Each of the two small bevel gears in our differential is pushed outward against a flat inside the steel case. Something has to lie between them, because both are steel and they turn against each other whenever the vehicle corners.

From the case's centre, the gear's ground back lies at 30.9 mm and the flat at 32 mm. The back is 28 mm across, and the flat is 35 mm wide between its rounded corners. Both sit on a cross pin of 11.98 mm, which is fitted last, through the gear, this part and the case. The thrust is 1.4 kN at peak torque and much less in normal running. Everything runs in oil.

Quantity: 400 a year, in a shop that won't buy a press tool for it.

The gap of 1.1 mm sets the thickness: 1 mm strip fills it and leaves 0.1 mm of play for oil. Phosphor bronze slides well on hardened steel and wears before the gear does.

The outside is 28 mm, the same as the gear's back, so the whole back is supported, and it lies well inside the 35 mm flat. The bore is 12.4 mm, loose enough for the pin to find its way through when it goes in last. That leaves 495 mm² of face, and 1.4 kN on it is under 3 MPa.

Laser cutting from strip needs no tool, and tumbling takes off the burr that would otherwise score the gear. It needs no tab or flat against turning, since either face may slide.

The model, in CadQuery:

```python
"""Spider washer. Its face toward the gear is on z = 0, 31 mm from the case's centre; z points outward, to the flat."""

import cadquery as cq

THRUST_T = 1
SPIDER_WASHER_D = 28
CROSS_PIN_D = 12

result = (
    cq.Workplane("XY")
    .circle(SPIDER_WASHER_D / 2)
    .circle((CROSS_PIN_D + 0.4) / 2)
    .extrude(THRUST_T)
)
```
